An operator can charge the breaker's drive by hand through a worm. This part is the worm's front bearing, in an aluminium gearbox.

From the box's front face, the bore is 23 mm and runs deep into the box. The worm, 22 mm over its thread, goes in through that bore first. Its journal is 14.95 mm in diameter. Behind the journal, 14.1 mm into the box, a 20 mm shoulder begins; a retaining ring sits on the journal 2.2 mm in front of the face. Together these two must locate the worm lengthwise.

While charging, the worm pushes toward the operator with about 0.9 kN. Leaning on the crank pushes it the other way. It turns slowly, for 48 turns at a time, and only when the motor has failed. It is greased once. 1,500 a year.

Slow, rare turning under grease needs no rolling bearing. A turned cast-iron bush is enough, and it gives the steel worm a better running surface than the aluminium box.

It must go in after the worm, so it is a separate sleeve pressed in from the front: 23.045 mm outside for the 23 mm bore, and 15 mm inside, 0.05 mm over the journal. The press fit narrows the bore by up to about 0.02 mm, which leaves the journal about 0.03 mm of play, enough for slow turning under grease.

The charging thrust tries to push it out of the box, and only the press fit resists. The seat is 14 mm long and has about 1,010 mm² of surface, so 0.9 kN asks for less than 1 MPa of grip. The worm's shoulder bears on the inner end with about 6.5 MPa.

A flange, 28 mm across and 2 mm thick, stops the bush at the box's face and takes the push of someone leaning on the crank. It leaves 0.2 mm to the retaining ring.

CAD program (FreeCAD, mm):

```python
"""Worm bush."""

import FreeCAD as App
import Part
from FreeCAD import Vector

TIGHT = 0.045
WORM_BORE = 23
WORM_BUSH_L = 14
WORM_JOURNAL = 15
WORM_FLANGE = 2


def turn(*corners):
    """Revolves a half section of corners (radius, height) about z."""
    points = [Vector(r, 0, z) for r, z in corners]
    section = Part.Face(Part.makePolygon(points + points[:1]))
    return section.revolve(Vector(0, 0, 0), Vector(0, 0, 1), 360)


def steps(start, *lengths, lead=0.5):
    """A turned piece along z: each (diameter, up to) in turn, with chamfered ends."""
    edge, z = [], start
    for d, end in lengths:
        edge += [(d / 2, z), (d / 2, end)]
        z = end
    first, last = edge[0][0], edge[-1][0]
    return turn((0, start), (first - lead, start), (first, start + lead), *edge[1:-1], (last, z - lead), (last - lead, z), (0, z))


bush = steps(-WORM_FLANGE, (28, 0), (WORM_BORE + TIGHT, WORM_BUSH_L))
bore = Part.makeCylinder(WORM_JOURNAL / 2, WORM_FLANGE + WORM_BUSH_L, Vector(0, 0, -WORM_FLANGE))

result = bush.cut(bore)
Part.show(result)
```
